In a chain breaker, this screw clamps the link against an anvil and carries the pin that pushes the rivet out. From the anvil's face, the M16 x 2 thread of the upper jaw runs from 38 to 52.5 mm, and the screw's lower end must close to 12 mm and seat round riveted ends 4.2 to 5.5 mm across and 1.4 proud. Inside it work a push pin (3.8 mm shank, 30.5 long, under a 6.5 mm collar and 8.2 mm head, together 9 tall) that must stop with its tip 24 mm out, a return spring 8 mm outside, and an M10 x 1.5 press screw, 38.5 mm long under its head, which thrusts with 9 kN and whose head must never touch down; riders tighten it with a common metric spanner, in damp and dirt, and 50,000 are made a year.

Everything here is coaxial, so the screw is a stepped tube. It is 23MnB4, cold headed, thread rolled and hardened like a class 10.9 bolt, then zinc plated. Both ends are bored while it is held on the rolled thread, so that guide and inner thread line up.

The shank is 42 mm, which closes to 10.5 mm from the anvil. A floor 6.5 mm above the nose stops the pin's collar with 24 mm of shank showing. Below the floor, a honed 3.85 mm guide keeps the pin straight; above it, an 8.5 mm bore takes the spring and the pin's head.

With the pin down, the press screw's head sits 54 mm above the nose. The screw is 52 mm long, so 2 mm stay clear. Between the two threads 1.8 mm of wall remains, at 9000 N / 66 mm² = 136 MPa.

The nose recess, 5.6 mm across and 1.6 deep, swallows the rivet end so that the rim grips the plate. The hexagon suits a 19 mm spanner.

The part in FreeCAD (millimetres):

```python
"""Clamp screw. The origin is on the face of the nose, and the hexagon is up, along +Z."""

import FreeCAD as App
import Part
from FreeCAD import Vector
from math import cos, radians, sin, sqrt, tan

SINK_ANGLE = 90
CLAMP_D = 16
CLAMP_SHANK = 42
RELIEF_D, RELIEF_L = 13.6, 3.5  # thread relief, so that the hexagon seats on the jaw
HEX_AF, HEX_H, HEX_FACE_D, HEX_CHAMFER = 18.8, 10, 18.5, 30  # 0.2 under its ISO 691 spanner of 19 mm
NOSE_D, NOSE_L, NOSE_EDGE = 12.5, 3, 0.3
RECESS_D, RECESS_H, RECESS_SINK, RECESS_POINT = 5.6, 1.6, 6.5, 140
GUIDE_D, FLOOR = 3.85, 6.5  # the pin's honed guide; the floor above it seats the spring and stops the pin
GUIDE_LEAD, LEAD_ANGLE = 0.4, 118
MOUTH_SINK = 12
TAP_DEPTH = 42  # three pitches and more past the press screw's tip
PRESS_D = 10  # ISO 261 M10
PRESS_PITCH = 1.5
CLAMP_L = CLAMP_SHANK + HEX_H
BORE_D = PRESS_D - PRESS_PITCH

corner = HEX_AF / sqrt(3)
rim = corner + 1
drop = (rim - HEX_FACE_D / 2) * tan(radians(HEX_CHAMFER))
thread_end = CLAMP_SHANK - RELIEF_L


def turned(profile):
    """Solid of revolution about Z from (radius, height) points."""
    points = [Vector(r, 0, z) for r, z in profile]
    face = Part.Face(Part.makePolygon(points + points[:1]))
    return face.revolve(Vector(0, 0, 0), Vector(0, 0, 1), 360)


def cone_depth(wide_d, narrow_d, angle):
    """Height of a cone between two diameters, from its included angle."""
    return (wide_d - narrow_d) / 2 / tan(radians(angle / 2))


# hexagon, its corners chamfered on both sides
hexagon_envelope = turned([
    (0, CLAMP_SHANK), (HEX_FACE_D / 2, CLAMP_SHANK), (rim, CLAMP_SHANK + drop),
    (rim, CLAMP_L - drop), (HEX_FACE_D / 2, CLAMP_L), (0, CLAMP_L),
])
corners = [
    Vector(corner * cos(radians(a)), corner * sin(radians(a)), CLAMP_SHANK)
    for a in range(0, 360, 60)
]
hexagon = (
    Part.Face(Part.makePolygon(corners + corners[:1]))
    .extrude(Vector(0, 0, HEX_H))
    .common(hexagon_envelope)
)

# nose, thread and relief
shank = turned([
    (0, 0), (NOSE_D / 2 - NOSE_EDGE, 0), (NOSE_D / 2, NOSE_EDGE), (NOSE_D / 2, NOSE_L),
    (CLAMP_D / 2, NOSE_L + (CLAMP_D - NOSE_D) / 2), (CLAMP_D / 2, thread_end),
    (RELIEF_D / 2, thread_end), (RELIEF_D / 2, CLAMP_SHANK), (0, CLAMP_SHANK),
])

# stepped bore: thread, spring room, guide, rivet recess
bore = turned([
    (0, CLAMP_L),
    (MOUTH_SINK / 2, CLAMP_L),
    (PRESS_D / 2, CLAMP_L - cone_depth(MOUTH_SINK, PRESS_D, SINK_ANGLE)),
    (PRESS_D / 2, CLAMP_L - TAP_DEPTH),
    (BORE_D / 2, CLAMP_L - TAP_DEPTH),
    (BORE_D / 2, FLOOR),
    (GUIDE_D / 2 + GUIDE_LEAD, FLOOR),
    (GUIDE_D / 2, FLOOR - cone_depth(GUIDE_D + 2 * GUIDE_LEAD, GUIDE_D, LEAD_ANGLE)),
    (GUIDE_D / 2, RECESS_H + cone_depth(RECESS_D, GUIDE_D, RECESS_POINT)),
    (RECESS_D / 2, RECESS_H),
    (RECESS_D / 2, cone_depth(RECESS_SINK, RECESS_D, SINK_ANGLE)),
    (RECESS_SINK / 2, 0),
    (0, 0),
])

result = hexagon.fuse(shank).cut(bore).removeSplitter()
Part.show(result)
```
